In a 1500 W laser welding head, this part holds the fibre's socket at the right distance from the first lens and keeps that lens in its seat. Distances are along the beam from the head's top face.

Interfaces:
- Head: M22 × 1 thread, tapped 7.5 mm deep. Beside it the head's tower rises 44 mm above the top face, its wall 13 mm from the beam's axis.
- Lens: 20 mm across, clear over 16 mm, its flat face 7.2 mm below the top face. It is pressed through an O-ring of 17 × 1.5 mm that must be squeezed to 1.2 mm.
- Fibre socket: M18 × 1 male thread 6 mm long, with a shoulder. The fibre's end stands 1 mm above that shoulder and must be 66 mm above the top face.
- The socket must not unscrew when the hoses tug at the plug.

The beam must pass without touching metal, and dust must stay out. 300 a year.

One turned piece of 6061-T6 does all of it, so thread, shoulder and fibre seat share an axis. It is painted.

The length follows from the optics: fibre end at 66 mm, less the socket's 1 mm, puts the upper face at 65 mm. Below the shoulder the nose reaches 6 mm into the head. That leaves 7.2 − 6 = 1.2 mm for the O-ring, and the shoulder stops the tube there, so nobody can overtighten it onto the glass.

The bore is 16.4 mm, just clear of the lens's 16 mm aperture. With 24 mm outside, the wall is 3.8 mm. A 2 mm relief behind the M22 thread lets the shoulder seat fully.

The top is a collar of 25.6 mm, which keeps 3.8 mm of wall round the M18 thread, 8 mm deep. An M3 set screw through the collar, 4 mm below its end, locks the fibre socket.

The collar starts at 45 mm, 1 mm above the head's tower. Any lower, it would pass the tower's wall with only 13 − 12.8 = 0.2 mm, which two coats of paint and the thread's play can use up; the 24 mm part below clears by 1 mm.

The set screw holds the socket in the tube, but not the tube in the head: were the M22 thread left dry, a tug on the hoses could unscrew both together there, which moves the fibre 1 mm a turn and slackens the O-ring. The upper turns of that thread are therefore set in low-strength thread locker, kept off the nose and the lens, and the tube is drawn to its shoulder with a strap wrench on the collar. The same wrench breaks the bond when the lens is changed; the thread is then cleaned and set afresh.

The part in FreeCAD (millimetres):

```python
"""Collimator tube."""

import FreeCAD as App
import Part
from FreeCAD import Vector

LENS = {"thread": 22, "depth": 6}
FIBRE_LOCK_Z = 61  # a set screw in the collimator's collar locks the socket


def half_section(points):
    """The sketch that is revolved about z."""
    corners = [Vector(r, 0, z) for r, z in points]
    return Part.Face(Part.makePolygon(corners + corners[:1]))


def collimator_section():
    """The collar starts above the head's tower; the upper turns of the M22 thread are set in low-strength thread locker."""
    t = LENS["thread"] / 2
    bottom = -LENS["depth"]
    return [
        (8.2, bottom),
        (t - 0.6, bottom),
        (t, bottom + 0.6),
        (t, -2),
        (t - 0.8, -2),
        (t - 0.8, 0),
        (12, 0),
        (12, 45),
        (12.8, 45),
        (12.8, 65 - 0.5),
        (12.8 - 0.5, 65),
        (9, 65),
        (9, 57),
        (8.2, 57),
    ]


FIBRE_LOCK = Vector(0, -12.8, FIBRE_LOCK_Z)

tube = half_section(collimator_section()).revolve(Vector(0, 0, 0), Vector(0, 0, 1), 360)

# 6 deep, with 1 of overshoot outside the collar
hole = Part.makeCylinder(1.5, 6 + 1, FIBRE_LOCK - Vector(0, 1, 0), Vector(0, 1, 0))
tube = tube.cut(hole)

result = tube
Part.show(result)
```
